- Outer ring of a motor's rotor: it closes the magnetic path behind the magnets and holds them against spin.
- Heights from the mounting face of the motor.
- Magnets: fourteen with alternating poles, 4.5 mm wide, 15 mm long, 1.6 g each, from 9 to 24 mm. Their backs lie on a 37.96 mm circle and are glued. Estimated field at each face: up to 1.2 T.
- Cap: a spigot of 38.04 mm, from 21 to 26.5 mm, to be gripped tightly. Up to 24 mm it is only teeth, which stand between the magnets.
- Keep above 7 mm, where wires pass, and within 44 mm across.
- Speed 17,500 rpm, outdoors.
- Yearly need: 20,000.

Flux decides the wall. Each magnet's field splits to both sides, so the ring carries 1.2 T x 4.5 mm / 2 = 2.7 T mm. With 1.5 mm of mild steel that is 1.8 T, just under saturation; a much thinner ring would leak field and cost torque.

The bore is 38.00 mm. It leaves 0.02 mm for glue behind the magnets and grips the spigot by 0.04 mm. The outside is therefore 41 mm. The ring runs from 8 to 26.5 mm: 1 mm past the magnets below, and over the whole spigot above.

At full speed each magnet pulls outward with about 94 N. With the ring's own weight this makes some 18 MPa of hoop stress, on top of what the press fit causes. It is turned from tube in one chucking, so bore and outside run true, with a 0.3 mm lead-in for the cap. Paint keeps rust off the outside.

The part in FreeCAD (millimetres):

```python
"""Flux ring."""

import FreeCAD as App
import Part
from FreeCAD import Vector

LEAD_IN = 0.3
BELL_D, RING_BORE, Z_RING, Z_RIM = 41, 38, 8, 26.5


def profile(points):
    """A section (radius, z) to revolve about z."""
    corners = [Vector(r, 0, z) for r, z in points]
    return Part.Face(Part.makePolygon(corners + corners[:1]))


bore, c = RING_BORE / 2, LEAD_IN
section = profile([
    (bore, Z_RING),
    (BELL_D / 2 - c, Z_RING),
    (BELL_D / 2, Z_RING + c),
    (BELL_D / 2, Z_RIM),
    (bore + c, Z_RIM),
    (bore, Z_RIM - c),
])
ring = section.revolve(Vector(0, 0, 0), Vector(0, 0, 1), 360)

result = ring
Part.show(result)
```
